Please design the lever that curls a robot's fingertip as its knuckle bends. It takes up to 105 N in compression.

Finger straight, origin on the knuckle axis, y toward the back, z up the finger: you turn on a fixed 1.97 mm pin at (-4.1, -2.6) and push a 2.00 mm pin at (2.1, 29.35). The fixed pin spans 6.4 mm between two cheeks, and also carries a loose bronze bush in the middle, 4.4 mm across and 3.95 mm long. The upper pin spans a 4.8 mm gap.

Things to miss: a 4.7 mm hub round the knuckle axis; a wall in front of you from z = 9.6 up, its inner face at y = -4.45, and at -3.6 above z = 13.4; a wall behind you, at y = 2 from z = 6.3 to 11.2, and at y = 5.5 from there to z = 28.4; and a spring coil, 4.25 mm across, round the second joint at (0, 33). The finger bends 80 degrees at the knuckle and about 95 at the second joint, so the coil ends up beside your upper end.

500 a year, dry indoor use.

105 N is light work for the pins' eyes: 105 / (2 × 1 × 2) = 26 MPa in the lower ones. So aluminium 7075-T6 will do, milled in profile and then across.

The lower end is a fork 6.1 mm wide, with 1 mm cheeks and a 4.1 mm slot for the bush. It tapers to a neck 2.8 mm wide, which enters the upper gap with room on both sides.

The outline follows the obstacles. Behind the lower eye it is hollowed to a 2.65 mm radius, 0.3 mm more than the knuckle's hub. Its centre lies 0.2 mm above and 0.1 mm behind the knuckle axis, so the gap narrows to about 0.15 mm with the finger straight, and opens as it bends.

In front of the upper eye is a second hollow, of 2.55 mm radius. With the finger closed, the 4.25 mm coil lies in it. The back of the neck bulges there, to give back the depth that the hollow takes.

The lower eyes are reamed to 2.00 mm and the upper one to 2.03 mm, so both run with 0.03 mm of play.

The part in CadQuery (millimetres):

```python
"""Middle link."""

import math
import cadquery as cq

INNER = 33  # knuckle to middle joint
LEAN = 6.5  # of the open finger toward the palm
PIN = 2
PLAY = 0.03
PIN_EYE = PIN + PLAY
WINDOW_TOP = 9
ANCHOR = (-3.8, -3.05)  # the coupling link's fixed pin, from the knuckle axis
LINK_PIN = (2.1, -3.65)
LINK_FORK, LINK_SLOT, LINK_NECK, LINK_EYE = 3.05, 2.05, 1.4, 1.75  # half widths; radius
LINK_BELLY, LINK_HOLLOW = (-1.6, -3.6, 2.85), (-3.55, -2.5, -2.55)  # (y, z, radius) from its upper pin: the neck is deep where it passes the spring
ANCHOR_D = 4.4


def belt(plane, circles):
    """A wire that runs anticlockwise round circles (u, v, radius). A negative radius is a hollow."""
    lines = []
    for a, b in zip(circles, circles[1:] + circles[:1]):
        way = math.atan2(b[1] - a[1], b[0] - a[0]) - math.acos((a[2] - b[2]) / math.dist(a[:2], b[:2]))
        lines.append((way, *((c[0] + c[2] * math.cos(way), c[1] + c[2] * math.sin(way)) for c in (a, b))))
    wire = cq.Workplane(plane).moveTo(*lines[-1][2])
    for (u, v, r), come, go in zip(circles, lines[-1:] + lines[:-1], lines):
        way = come[0] + math.copysign((math.copysign(1, r) * (go[0] - come[0])) % math.tau, r) / 2
        wire = wire.threePointArc((u + r * math.cos(way), v + r * math.sin(way)), go[1]).lineTo(*go[2])
    return wire.close()


def turned(point, degrees):
    """A point (y, z) turned about x."""
    a, (u, v) = math.radians(degrees), point
    return (u * math.cos(a) - v * math.sin(a), u * math.sin(a) + v * math.cos(a))


def link_blank(low, high):
    """It is anchored in front of the knuckle, and pushes the outer segment round as the finger bends."""
    belly, hollow = ((high[0] + y, high[1] + z, r) for y, z, r in (LINK_BELLY, LINK_HOLLOW))
    side = belt("YZ", [(*low, ANCHOR_D / 2), (0.1, 0.2, -2.65), belly, (*high, LINK_EYE), hollow])

    taper = [(LINK_FORK + 0.5, -8), (LINK_FORK + 0.5, -2.2), (LINK_NECK, WINDOW_TOP), (LINK_NECK, INNER)]
    front = (
        cq.Workplane("XZ")
        .polyline(taper + [(-x, z) for x, z in reversed(taper)])
        .close()
        .extrude(10, both=True)
        .edges(cq.selectors.BoxSelector((-2, -1, WINDOW_TOP - 1), (2, 1, WINDOW_TOP + 1)))
        .fillet(8)
    )

    bottom, top = -9, low[1] + ANCHOR_D / 2 + 0.7
    slot = (
        cq.Workplane("XZ")
        .center(0, (bottom + top) / 2)
        .rect(2 * LINK_SLOT, top - bottom)
        .extrude(10, both=True)
        .edges("|Y")
        .fillet(1.1)
    )
    return side.extrude(LINK_FORK, both=True).intersect(front).cut(slot)


low, high = turned(ANCHOR, -LEAN), (LINK_PIN[0], INNER + LINK_PIN[1])

result = (
    link_blank(low, high)
    .copyWorkplane(cq.Workplane("YZ", origin=(LINK_FORK, 0, 0)))
    .pushPoints([low])
    .cskHole(PIN, PIN + 0.4, 90)
    .copyWorkplane(cq.Workplane("YZ", origin=(LINK_NECK, 0, 0)))
    .pushPoints([high])
    .cskHole(PIN_EYE, PIN + 0.4, 90)
)
```
